Close the encoder room at the back of a servo motor. The cover comes off when the encoder is set or replaced.

Datum: the housing's flat rear face.

- The room is a 40 mm round bore, open at the datum, with a 0.5 mm chamfer at its mouth. Its wall is plain and free for the first 12 mm.
- Four M3 threads, 7 mm deep, lie at 7.5 mm either side and 23.5 mm above and below the axis.
- The housing's end is 55 mm high, but only 23 mm wide at the screws.
- Inside, a loop of encoder lead needs 5 mm of room behind the datum.
- Oil mist and dust must stay out of the joint.
- The cover may stand up to 15 mm behind the datum.
- It gets warm, and may be leaned on during service.

We need 50 a year.

The joint decides the shape: a round spigot with an O-ring seals better than a flat gasket between screws only at top and bottom. Spigot, groove and hollow are turned from 6061. The outline and holes are then milled, and the piece is black anodised.

The spigot is 39.85 mm, loose enough to lift out by hand, and 4.5 mm long. Its groove is 37.6 mm in diameter, so a 1.5 mm ring is squeezed by 0.3 mm in the 40 mm bore. 1.8 mm of wall remains under the groove.

The cover is 10 mm thick. A 34 mm hollow leaves a 2.5 mm floor and gives the lead 7.5 mm behind the datum.

Outside, a 47 mm disc covers the bore, and a bar 23 mm wide and 55 mm high carries the screws. 4 mm radii blend the two. The screw heads are sunk, so nothing stands out behind.

CAD program (CadQuery, mm):

```python
"""Encoder cover."""

import cadquery as cq

CLEARANCE = {2.5: 2.9, 3: 3.4, 4: 4.5, 5: 5.5}
COUNTERBORE = {2.5: 5, 3: 6, 4: 8, 5: 9}
PILOT_PLAY = 0.05
MOTOR_W = 55
CAP_L = 10
CAP_D = 47
RIB_W = 23
BLEND_R = 4
POCKET_D = 40
CAP_SCREW = (7.5, 23.5)
CAP_SPIGOT_L = 4.5
CAP_ROOM = 34
CAP_FLOOR = 2.5
O_GROOVE = (37.6, 2)

# round cap with a rib across it, blended where they meet
cover = (
    cq.Workplane("XY")
    .circle(CAP_D / 2)
    .extrude(CAP_L)
    .union(cq.Workplane("XY").rect(RIB_W, MOTOR_W).extrude(CAP_L))
    .edges("|Z")
    .filter(lambda e: 1 < abs(e.Center().y) < CAP_D / 2)
    .fillet(BLEND_R)
)

# spigot and the room inside, with both edges of the mouth chamfered
spigot = cq.Workplane("XY").circle(POCKET_D / 2 - 1.5 * PILOT_PLAY).extrude(-CAP_SPIGOT_L)
room = (
    cq.Workplane("XY", origin=(0, 0, -CAP_SPIGOT_L))
    .circle(CAP_ROOM / 2)
    .extrude(CAP_SPIGOT_L + CAP_L - CAP_FLOOR)
)
cover = cover.union(spigot).cut(room).faces("<Z").edges().chamfer(0.3)

# O-ring groove
groove = (
    cq.Workplane("XY", origin=(0, 0, -(CAP_SPIGOT_L + O_GROOVE[1]) / 2))
    .circle(O_GROOVE[0] / 2 + 2)
    .circle(O_GROOVE[0] / 2)
    .extrude(O_GROOVE[1])
)
cover = cover.cut(groove)

# screws
cover = (
    cover.faces(">Z")
    .workplane(origin=(0, 0, CAP_L))
    .rarray(2 * CAP_SCREW[0], 2 * CAP_SCREW[1], 2, 2)
    .cboreHole(CLEARANCE[3], COUNTERBORE[3], 3.3)
)

result = cover
```
